A pool cleaner's soft valve must sit straight in its body and lift out by hand as a unit. This part carries it. Heights run up the axis from the valve's seat.

- Valve: flange 37.4 mm across and 5 thick, needing 1 mm of squeeze; length 132. Its flat waist at 69 is 34.6 mm wide and beats at 6 Hz. Above the flange a bead, 33.8 mm across with ridges to 34.8, runs up to 16 and must be held. A ring 31.4 mm across, from 122.5 to 127.5, holds the valve's top on the water pipe.
- Seat bore: 37.7 mm.
- Water pipe above the valve: 25 mm outside, with a 28.6 mm collar whose top is at 134 and a 26.1 mm bead from 146. It pushes up with 20 N each beat, and must come out by hand.
- Body: bore 37.7 mm from 155.5 to its top face at 172, with two slots there, 4.6 wide, 7 deep, out to radius 19.85. Below is a 48 mm chamber, which needs suction from above.
- A nut of 42.3 mm bore clamps at 174, with an inner shoulder open to 40 mm, and must not turn the valve.
- A 32.7 mm swivel pipe reaches down to 163. It turns on a washer, 33 mm inside and 39 outside, which lies on this part at 174.
- Chlorinated water, 0 to 45 °C; 40,000 a year.

One sleeve can hold both ends of the valve in line, so this is a single PP moulding, 170 mm long, on two cores. PP bears chlorine and makes good snap fingers.

A brim 2 mm thick rests on the body's top face under the nut. The sleeve's foot then stands at 4 and squeezes the valve's flange by 1 mm. Two 4 mm keys in the body's slots keep the nut from wringing the valve.

The waist reaches 17.3 mm from the axis, but the bore there is only about 16.5 mm in radius. Two long ports, 22 mm wide, give it room. A shorter pair above leads suction into the chamber.

An inner plate takes the pipe's thrust on its collar. Four fingers, 9.5 mm long, close under the pipe's bead by 0.55 mm. Their strain peaks as the bead passes 4.1 mm above their root, where it spreads them by 0.152 mm. Their section is curved, with its edges 1.17 mm from the neutral line, so the strain is 3 x 1.17 x 0.152 / 4.1² = 3.2%, which PP takes. The push that releases them is to be tested by hand. The top bore is 33.3 mm and guides the swivel pipe.

The model, in build123d:

```python
"""Cartridge. Holds both ends of the valve straight, and comes out with it at the hand nut. The nut clamps its brim, and its foot squeezes the diaphragm's flange.
The lower ports give the waist room; hose suction reaches the chamber through the upper ones.
Here z = 0 is the sleeve's foot, 4 mm above the valve's seat; the ..._AT values count from 37 mm below that seat"""

import math
from build123d import *

DRAFT = 1
CORE_DRAFT = 0.6
CORE_SLOPE = math.tan(math.radians(CORE_DRAFT))
FIT = 0.15  # play a side between mouldings
GATE_FLAT = 0.5  # sinks a gate's vestige
MOUTH_AT = 20
NUT_AT = 195
STUB_LEN = 14
STUB_BORE_R = 18.85
FLOOR_Z = 17
DIAPHRAGM_AT = MOUTH_AT + FLOOR_Z
FLANGE_T = 5
FLANGE_SQUEEZE = 1
DIAPHRAGM_LEN = 132
INNER_R = 12.5
STOP_T = 2
SNAP_BEAD = 0.55
CARTRIDGE_AT = DIAPHRAGM_AT + FLANGE_T - FLANGE_SQUEEZE
CARTRIDGE_R, CARTRIDGE_LEN = STUB_BORE_R - FIT, NUT_AT + STUB_LEN - CARTRIDGE_AT
BEAD_SEAT_R, BUSH_R, BRIM_R, BRIM_T = 17.2, 16.65, 20.8, 2
LOCATOR_Z, LOCATOR_T = DIAPHRAGM_AT + DIAPHRAGM_LEN + STOP_T - CARTRIDGE_AT, 2.5
FINGERS, FINGER_W, FINGER_T, FINGER_LEN = 4, 7, 1.4, 9.5
PORT_W, PORTS = 22, [(15, LOCATOR_Z - 4), (LOCATOR_Z + 5, LOCATOR_Z + 20)]  # from, to
TAB_W, TAB_R, TAB_LEN = 4, 19.7, 6


def rounded(corners, plane=Plane.XY):
    """A closed outline through corners (u, v) or (u, v, radius)."""
    with BuildSketch() as sketch:
        with BuildLine():
            FilletPolyline([c[:2] for c in corners], radius=[c[2] if len(c) > 2 else 0 for c in corners], close=True)
        make_face()
    face = sketch.face()
    return plane * (face if face.normal_at().Z > 0 else -face)


def section(corners):
    """Half a section through the z axis, to revolve."""
    return rounded(corners, Plane.XZ)


def gate_flat(part):
    return Plane.YZ.offset(part.bounding_box().max.X - GATE_FLAT)


def tabs(r, width, top, length):
    """The cartridge's two keys."""
    with BuildPart() as pair:
        for way in (1, -1):
            outline = [(CARTRIDGE_R - 1, top - length - 1.5), (r - 0.1, top - length), (r, top), (CARTRIDGE_R - 1, top)]
            extrude(section([(way * u, z) for u, z in outline]), width / 2, both=True)
    return pair.part


def port(start, end):
    """A pair of openings across the cartridge."""
    with BuildPart() as pair:
        with BuildSketch(Plane.XZ):
            with Locations((0, (start + end) / 2)):
                RectangleRounded(PORT_W, end - start, 4)
        extrude(amount=BRIM_R, both=True, taper=-DRAFT)
    return pair.part


def finger_section():
    """The locator's fingers lean in, and their tips close under the inner pipe's snap bead."""
    hole, root = INNER_R + SNAP_BEAD + FIT, LOCATOR_Z + LOCATOR_T
    return [(hole, root), (hole + FINGER_T + 0.3, root), (INNER_R + FINGER_T - 0.2, root + FINGER_LEN), (INNER_R, root + FINGER_LEN)]


top, root, hole = CARTRIDGE_LEN + BRIM_T, LOCATOR_Z + LOCATOR_T, INNER_R + SNAP_BEAD + FIT
outside = [(BEAD_SEAT_R + 0.3, 0), (CARTRIDGE_R, 0, 0.3), (CARTRIDGE_R, CARTRIDGE_LEN), (BRIM_R, CARTRIDGE_LEN), (BRIM_R, top, 0.3)]
bush = [(BUSH_R + 0.4, top), (BUSH_R, top - 0.5), (BUSH_R - (top - root) * CORE_SLOPE, root, 0.5)]
locator = [(hole, root), (hole + 0.05, LOCATOR_Z + 0.3), (hole + 0.3, LOCATOR_Z), (BEAD_SEAT_R - LOCATOR_Z * CORE_SLOPE, LOCATOR_Z, 0.5), (BEAD_SEAT_R, 0.5)]
with BuildPart() as cartridge:
    revolve(section(outside + bush + locator), Axis.Z)
    add(tabs(TAB_R, TAB_W, CARTRIDGE_LEN, TAB_LEN))
    for start, end in PORTS:
        add(port(start, end), mode=Mode.SUBTRACT)
    with BuildPart():
        revolve(section(finger_section()), Axis.Z)
        with BuildSketch(Plane.XY.offset(root)):
            with PolarLocations(INNER_R, FINGERS):
                Rectangle(INNER_R / 2, FINGER_W)
        extrude(amount=FINGER_LEN, taper=DRAFT, mode=Mode.INTERSECT)
    split(bisect_by=gate_flat(cartridge.part), keep=Keep.BOTTOM)

result = cartridge.part
```
